A cleaning robot's main tank is open on its left. This dry panel closes that side, helps carry the dirty-water tank and leads cables to the head. Positions: left of the middle / ahead of the axle / above the floor plate, in mm.

- Outside: the body's side, 232 from the middle at the axle, opening forward by 4.5 degrees; the tank's grooves, 23 and 15 deep, run on across it.
- Rear joint: a plane at -150 at the plate, leaning forward by 9 degrees. Front: 488. Top: 840 at 100, 783 at 440, 742 in front.
- Head: sits behind 100; its seat is upright there down to 730, and below that runs down rearward at 45 degrees.
- Main tank: its flank is at 180, from the rear joint to 132 ahead, and the panel lies against it; the root at the joint is rounded by 3.
- Dirty-water tank: side at 175, floor 247 up at 365 ahead, rising rearward by 2 degrees; 300 N rests here.
- Battery bay below it: reaches 144 to the left.
- M8 from below: 179/215 and 179/364.
- M6: front face 203/488/615 and 215/488/710; inner face 180/156/420 and 180/156/790.
- Cable bundle through 26 mm openings: 200/100/757 and 236/488/669.
- 300 a year.

The panel is large, hollow and shaped on both faces, and only 300 a year are needed. Rotomoulding in HDPE gives it in one piece from a simple mould, with a 6 mm wall.

The inner face stands 180 mm from the middle, 5 mm clear of the dirty-water tank. Below that tank the panel steps in to 144 mm, and the top of the step is the ledge on which the tank rests. The ledge slopes by the same 2 degrees.

The hollow is also the cable duct: two drilled 26 mm holes, one at the rear shoulder and one in the front face, are all that it needs.

For the screws, pull pins in the mould form closed sockets, 18 mm wide and 16 deep for M8, 9 and 11 for M6. Threaded inserts are set into them hot. The rear edge keeps 1 mm from the main tank's, as large mouldings stray.

The model, in CadQuery:

```python
"""Side panel. Origin on the floor under the drive axle, 280 below the top of the floor plate; +y is forward and +x the robot's right, so the panel lies at negative x."""

import cadquery as cq
from math import atan2, cos, degrees, radians, sin, tan

SIDE_X, TAPER = 232, 4.5  # half width at the axle; the sides open toward the front
SEAT_Z = 280  # top of the base plate
SEAM_Y, SEAM_GAP = 490, 2  # between tank and front cover
REAR_Y, REAR_FLAT, REAR_CROWN, CORNER_R = -218, 85, 8, 60  # rear face: place, half width of its flat, angle of its wings
NECK_STEP = 38  # the rear face steps in above the waist
WAIST_Z = (783, 731, 663)  # upper edge, root and lower edge of the groove round the rear
TANK_WALL = 6
WELL_WALL = 7  # of the dirty-water tank
PANEL_POWDER_R = 2
PANEL_POWDER_ANGLE = 57
TOP_Y, TOP_Z, TOP_SLOPE = 100, 1120, 9.5  # the tank's top at its rear edge
TOP_KNEE_Y, TOP_FRONT_Z = 440, 1022
HEAD_SEAT_Z, HEAD_KNEE_Z = 838, 1010  # the head's seat runs at 45 degrees between these
GROOVE_DEEP, GROOVE_BLEND, ARCH_DEEP, ARCH_BLEND = 23, 8, 15, 6
WAIST_GROOVE = (((305, 695, 95), (470, 250)), ((272, 626, 85), (410, 250)), ((250, 574, 70), (374, 250)))  # knee (y, z, r) and foot of each line
WHEEL_ARCH = (((-153, 250), (-136, 553, 60), (176, 488, 75), (247, 250)),
              ((-113, 250), (-97, 461, 52), (161, 406, 57), (210, 250)),
              ((-94, 250), (-83, 443, 42), (143, 393, 48), (187, 250)))  # outer line, root, inner line
BAY_X = 144
BERTH_X = 180
BERTH_Y = 132
SPLIT_Y, SPLIT_LEAN, SPLIT_GAP = -150, 9, 1  # two mould halves can't form both sides of the berth, so the left side is a panel of its own from the parting line on
SHOULDER_Y = 176
BRACE_Z = (700, 1070)
BRACE_SCREW = 22
LEDGE_SLOPE, GUTTER_Y = 2, 365  # the recovery tank stands on it; its floor falls to a gutter, which is level with the drain's bore
LID_STRAP_X, LID_STRAP_Z = 215, 990
PANEL_SCREWS = ((-179, 215), (-179, 364))
PIPE_D = 28
PIPE_WALL = 2
FRAME_STAYS = (203, 895)
CABLE_WAY, CABLE_WAY_D = (cq.Vector(-199, 94, 1038), cq.Vector(-238, 505, 945)), 26  # through the side panel to the head
DRAIN_AT = (430, 546)
INSERTS, INSERT_TIP = {8: (18, 16), 6: (9, 11)}, 3  # closed sockets, by thread: diameter and depth; the rotomoulder can't hold inserts in its mould, so they are set in hot


def half_width(y):
    return SIDE_X + y * tan(radians(TAPER))


def top_z(y):
    return TOP_Z - (y - TOP_Y) * tan(radians(TOP_SLOPE))


def toward(azimuth, elevation=0):
    """Unit vector: azimuth from +x toward +y, elevation toward +z."""
    a, e = radians(azimuth), radians(elevation)
    return cq.Vector(cos(a) * cos(e), sin(a) * cos(e), sin(e))


def mirrored(corners):
    """The right half of an outline, from the rear forward, completed by its left half."""
    return [*corners, *[(-c[0], *c[1:]) for c in reversed(corners) if c[0]]]


def trace(corners, inset=0.0, closed=True):
    """Lines and arcs through corners (u, v) or (u, v, radius), moved to their left by inset."""
    points = [cq.Vector(c[0], c[1], 0) for c in corners]
    count, spots = len(points), []
    for k, point in enumerate(points):
        before = (point - points[k - 1] if k or closed else points[1] - point).normalized()
        after = (points[(k + 1) % count] - point if k < count - 1 or closed else before).normalized()
        turn = atan2(before.cross(after).z, before.dot(after))
        left = cq.Vector(-before.y - after.y, before.x + after.x, 0).normalized()
        point = point + left * (inset / cos(turn / 2))
        radius = corners[k][2] if len(corners[k]) > 2 else 0
        radius = max(radius - inset * (1 if turn > 0 else -1), 0) if radius and abs(turn) > 1e-6 else 0
        reach, sag = radius * tan(abs(turn) / 2), radius * (1 / cos(turn / 2) - 1) * (1 if turn > 0 else -1)
        spots.append((point - before * reach, point + left * sag, point + after * reach))
    edges = []
    for k, (start, middle, end) in enumerate(spots):
        if (end - start).Length > 1e-6:
            edges.append(cq.Edge.makeThreePointArc(start, middle, end))
        if (k < count - 1 or closed) and (spots[(k + 1) % count][0] - end).Length > 1e-6:
            edges.append(cq.Edge.makeLine(end, spots[(k + 1) % count][0]))
    return edges


def contour(corners, inset=0.0):
    """A face with rounded corners, set in all round by inset."""
    area = sum(a[0] * b[1] - a[1] * b[0] for a, b in zip(corners, [*corners[1:], corners[0]]))
    return cq.Face.makeFromWires(cq.Wire.assembleEdges(trace(corners if area > 0 else corners[::-1], inset)))


def oblong(u0, u1, v0, v1, radius=0):
    return [(u0, v0, radius), (u1, v0, radius), (u1, v1, radius), (u0, v1, radius)]


def prism(plane, face, start, end):
    place = cq.Location(plane) * cq.Location(cq.Vector(0, 0, start))
    return cq.Solid.extrudeLinear(face.moved(place), plane.zDir * (end - start))


def half_space(plane):
    """All that lies above a plane."""
    return cq.Workplane(plane).rect(3000, 3000).extrude(3000)


def faces_at_edges(solid):
    faces = {}
    for face in solid.Faces():
        for edge in face.Edges():
            faces.setdefault(hash(edge), (edge, []))[1].append(face)
    return faces


def middle(edge):
    return edge.positionAt(0.5)


def creases(solid, least=8):
    """The edges at which two faces meet at an angle."""
    return [e for e, f in faces_at_edges(solid).values()
            if len(f) == 2 and degrees(f[0].normalAt(middle(e)).getAngle(f[1].normalAt(middle(e)))) > least]


def touches(edge, tool):
    """Whether tool has left this edge."""
    return tool.Shells()[0].distance(cq.Vertex.makeVertex(*middle(edge).toTuple())) < 1e-3


def side_plane(out=0.0):
    """On the body's right side: x runs forward, y up."""
    normal = toward(-TAPER)
    return cq.Plane(cq.Vector(SIDE_X, 0, 0) + normal * out, cq.Vector(0, 0, 1).cross(normal), normal)


def rear_corner(rear_y):
    """Where the wing of a rear face meets the side."""
    wing, side = tan(radians(REAR_CROWN)), tan(radians(TAPER))
    y = (rear_y + (SIDE_X - REAR_FLAT) * wing) / (1 - wing * side)
    return half_width(y), y


def plan(rear_y, front_y):
    return mirrored([(REAR_FLAT, rear_y, 300), (*rear_corner(rear_y), CORNER_R), (half_width(front_y), front_y)])


def head_seat(front=600):
    """The tank seen from the side, above its waist."""
    drop = (top_z(TOP_KNEE_Y) - TOP_FRONT_Z) / (SEAM_Y - TOP_KNEE_Y)
    return [(-400, 200), (front, 200), (front, TOP_FRONT_Z - (front - SEAM_Y) * drop), (TOP_KNEE_Y, top_z(TOP_KNEE_Y), 120), (TOP_Y, TOP_Z, 20),
            (TOP_Y, HEAD_KNEE_Z, 62), (TOP_Y - HEAD_KNEE_Z + HEAD_SEAT_Z, HEAD_SEAT_Z, 62), (-400, HEAD_SEAT_Z)]


def groove(rails, blend, inset):
    """The tool for a V groove with a rounded root, from the (point, outward) stations of its upper edge, root and lower edge."""
    upper, root, lower = ([p for p, _ in rail] for rail in rails)
    upper, lower = ([p + (p - r) * 0.2 for p, r in zip(line, root)] for line in (upper, lower))
    run = [float(sum((b - a).Length for a, b in zip(root[:k], root[1:k + 1]))) for k in range(len(root))]
    above, below = ([r + (p - r).normalized() * blend for p, r in zip(line, root)] for line in (upper, lower))
    lines = [upper, above, [(a + r + b) * (1 / 3) for a, r, b in zip(above, root, below)], below, lower]
    if inset:  # each line moves in between the normals of its two faces
        moved = []
        for k, line in enumerate(lines):
            curve = cq.Edge.makeSpline(line, parameters=run)
            ways = [curve.tangentAt(t, mode="parameter") for t in run]
            sides = [[(a - b).cross(way).normalized() for way, a, b in zip(ways, lines[j], lines[j + 1])] for j in (max(k - 1, 0), min(k, 3))]
            moved.append([p + (m + n) * (inset / (1 + m.dot(n))) for p, m, n in zip(line, *sides)])
        lines = moved
        for line in lines:
            for end, before in ((0, 1), (-1, -2)):
                line[end] = line[end] + (line[before] - line[end]) * ((root[0].z - line[end].z) / (line[before].z - line[end].z))
    lines = [[p + n * 60 for p, (_, n) in zip(upper, rails[0])], *lines, [p + n * 30 for p, (_, n) in zip(lower, rails[2])]]
    curves = [cq.Edge.makeSpline(line, parameters=run) for line in lines]
    faces = [cq.Face.makeRuledSurface(a, b) for a, b in zip(curves, [*curves[1:], curves[0]])]
    ends = [cq.Face.makeFromWires(cq.Wire.makePolygon([line[end] for line in lines], close=True)) for end in (0, -1)]
    return cq.Solid.makeSolid(cq.Shell.makeShell([*faces, *ends])).fix()


def side_rail(edges, counts, deep):
    """Stations along edges that are drawn on the right side, sunk by deep."""
    wall = side_plane(-deep)
    points = [e.positionAt(k / n) for e, n in zip(edges, counts) for k in range(n)]
    return [(wall.toWorldCoords(p), wall.zDir) for p in [*points, edges[-1].positionAt(1)]]


def waist_groove(inset):
    """The groove that rises on each side and runs round the rear."""
    rails = []
    for (knee, foot), z, deep, step in zip(WAIST_GROOVE, WAIST_Z, (0, GROOVE_DEEP, 0), (NECK_STEP, NECK_STEP - 10, 0)):
        rear = trace([(0, REAR_Y + step), *plan(REAR_Y + step, 100)[:3]], deep, False)
        points = [(e.positionAt(k / n), e.tangentAt(k / n)) for e, n in zip(rear, (2, 2, 2, 6)) for k in range(n)]
        points = [(cq.Vector(p.x, p.y, z), cq.Vector(way.y, -way.x, 0)) for p, way in points]
        points += side_rail(trace([(-200, z), (-70, z, 200), knee, foot], 0, False)[1:], (2, 8, 6, 8), deep)
        rails.append([(cq.Vector(-p.x, p.y, p.z), cq.Vector(-n.x, n.y, 0)) for p, n in points[:0:-1]] + points)
    return groove(rails, GROOVE_BLEND, inset)


def arch_groove(inset):
    """The smaller groove over the right wheel."""
    return groove([side_rail(trace(line, 0, False), (6, 5, 6, 5, 6), deep) for line, deep in zip(WHEEL_ARCH, (0, ARCH_DEEP, 0))], ARCH_BLEND, inset)


def eased(room, radius, least):
    """The room inside a rotomoulding, with the sharp edges that are left chamfered as the melt fills them."""
    faces = faces_at_edges(room)
    for edge in creases(room, least):
        sides = faces[hash(edge)][1]
        sections, steps = [], min(1 + int(edge.Length() / 8), 6)
        for share in (k / steps for k in range(steps + 1)):
            point, way = edge.positionAt(share), edge.tangentAt(share)
            under = point - sum((face.normalAt(point).normalized() for face in sides), cq.Vector(0, 0, 0)).normalized()
            first, second = (face.normalAt(under).normalized() for face in sides)
            half = max(first.getAngle(second) / 2, 0.62)
            deep = (0.52 if abs(way.z) > 0.9 else 0.66) * radius * half  # least in an upright edge
            wide = deep / tan(half) + 0.8
            frame = cq.Location(cq.Plane(point + way * (0.6 * share - 0.3), first + second, way))
            corners = [cq.Vector(u, v, 0) for u, v in ((-deep, -wide), (1, -wide), (1, wide), (-deep, wide))]
            sections.append(cq.Wire.makePolygon(corners, close=True).moved(frame))
        rest = room.cut(cq.Solid.makeLoft(sections, True)).Solids()
        room = next((solid for solid in rest if len(solid.Faces()) > len(room.Faces()) and solid.isValid()), room)
    return room


LEDGE = cq.Plane((0, GUTTER_Y, DRAIN_AT[1] - PIPE_D / 2 + PIPE_WALL - WELL_WALL), (1, 0, 0), toward(90, 90 - LEDGE_SLOPE))


def over_ledge(inset):
    floor = [(-400, 0), (10, 0, 40), (315, -150), (315, 900), (-400, 900)]
    return prism(cq.Plane(LEDGE.origin, LEDGE.yDir, LEDGE.xDir), contour(floor, -inset), -500, 300)


SPLIT = cq.Plane((0, SPLIT_Y, SEAT_Z), (1, 0, 0), toward(90, -SPLIT_LEAN))


def sockets(places, thread, inset):
    """Pull pins stand in the mould, and the wall closes over them: their room, or (with inset) their bosses."""
    diameter, deep = INSERTS[thread]
    r, tip = diameter / 2 + 1.04 * inset, -deep - 1.04 * inset  # the pin draws heat, and a little more melt
    root = [(r, -inset - 1.2), (r + 2.2, 1 - inset), (r + 2.2, 1)] if inset else [(r, 1)]
    pin = (
        cq.Workplane("XZ")
        .polyline([(0, tip), (r, tip), *root, (0, 1)])
        .close()
        .revolve(360, (0, 0, 0), (0, 1, 0))
        .faces("<Z")
        .edges()
        .fillet(INSERT_TIP + inset)
    )
    return [pin.val().moved(place) for place in places]


def hull(inset):
    """Main tank and side panel as one plain body."""
    level, upright = cq.Plane.named("XY"), cq.Plane.named("YZ")
    tank = cq.Workplane(obj=prism(level, contour(plan(REAR_Y + NECK_STEP, 560), inset), 220, 1200))
    tank = tank.intersect(prism(upright, contour(head_seat(), inset), -400, 400))
    edges = [e for e in creases(tank.val()) if middle(e).z > 800 and middle(e).y < 555 and e.BoundingBox().zmin > 800]
    tank = tank.newObject(edges).fillet(18 - inset)
    tank = tank.union(prism(level, contour(plan(REAR_Y, 560), inset), 220, WAIST_Z[1]))
    bounds = (
        cq.Workplane("XY")
        .box(1000, 1000, 1000, centered=(True, False, False))
        .translate((0, SEAM_Y - SEAM_GAP - inset - 1000, SEAT_Z + inset))
    )
    return tank.intersect(bounds).val().Solids()[0]


def panel_form(inset=0):
    level, upright = cq.Plane.named("XY"), cq.Plane.named("YZ")
    ledge = prism(level, contour(oblong(-300, -BAY_X, SHOULDER_Y, 600, 20), inset), 200, 700).cut(over_ledge(inset)).Solids()[0]
    ledge = ledge.fillet(10 - inset, [e for e in creases(ledge) if middle(e).z > 300]).Solids()[0]
    room = prism(upright, contour(oblong(-300, 550, 250, 1200), inset), -BERTH_X - inset, 300).cut(ledge).Solids()[0]
    corner = [e for e in creases(room) if middle(e).x < -BERTH_X - inset + 0.1 and middle(e).y < 549 and middle(e).z > 251 and touches(e, ledge)]
    room = room.fillet(4 + inset, corner).Solids()[0]

    panel = cq.Workplane(obj=hull(inset)).cut(room)
    # its creases on the floor and on the front face, with those round the room
    rims = [e for e in creases(panel.val())
            if middle(e).z < SEAT_Z + inset + 1 or middle(e).y > SEAM_Y - SEAM_GAP - inset - 1 or touches(e, room)]
    panel = panel.newObject(rims).fillet(PANEL_POWDER_R if inset else TANK_WALL)
    panel = panel.cut(waist_groove(inset)).cut(arch_groove(inset).mirror("YZ"))
    panel = panel.intersect(half_space(cq.Plane(SPLIT.toWorldCoords((0, 0, SPLIT_GAP + inset)), SPLIT.xDir, SPLIT.zDir)))
    if not inset:  # clears the root of its seat
        panel = panel.intersect(half_space(cq.Plane(SPLIT.toWorldCoords((-BERTH_X, 0, SPLIT_GAP + 2)), SPLIT.yDir, SPLIT.zDir - SPLIT.xDir)))
    body = panel.val().Solids()[0]
    if inset:
        body = eased(body, PANEL_POWDER_R, PANEL_POWDER_ANGLE)
    return body.cut(*sockets(PANEL_FEET, 8, inset), *sockets(PANEL_SEATS, 6, inset))


def spot(origin, normal, along=(1, 0, 0)):
    return cq.Location(cq.Plane(origin, along, normal))


DOWN = (0, 0, -1)
PANEL_FEET = [spot((x, y, SEAT_Z), DOWN) for x, y in PANEL_SCREWS]
PANEL_SEATS = [
    spot((-FRAME_STAYS[0], SEAM_Y - SEAM_GAP, FRAME_STAYS[1]), (0, 1, 0)),
    spot((-LID_STRAP_X, SEAM_Y - SEAM_GAP, LID_STRAP_Z), (0, 1, 0)),
    *[spot((-BERTH_X, BERTH_Y + SEAM_GAP + BRACE_SCREW, z), (1, 0, 0), (0, 1, 0)) for z in BRACE_Z],
]


def crossing(pipe, y):
    """Where a pipe passes the plane at y, looking along it."""
    way = (pipe[1] - pipe[0]).normalized()
    return cq.Plane(pipe[0] + way * ((y - pipe[0].y) / way.y), way.cross(cq.Vector(0, 0, 1)), way)


PANEL_HOLES = [(crossing(CABLE_WAY, TOP_Y + 3), CABLE_WAY_D, 10), (crossing(CABLE_WAY[::-1], SEAM_Y - 5), CABLE_WAY_D, 12)]

panel = cq.Workplane(obj=panel_form()).cut(panel_form(TANK_WALL))
for place, diameter, deep in PANEL_HOLES:
    panel = panel.cut(cq.Workplane(place).circle(diameter / 2).extrude(deep, both=True))

result = panel
```
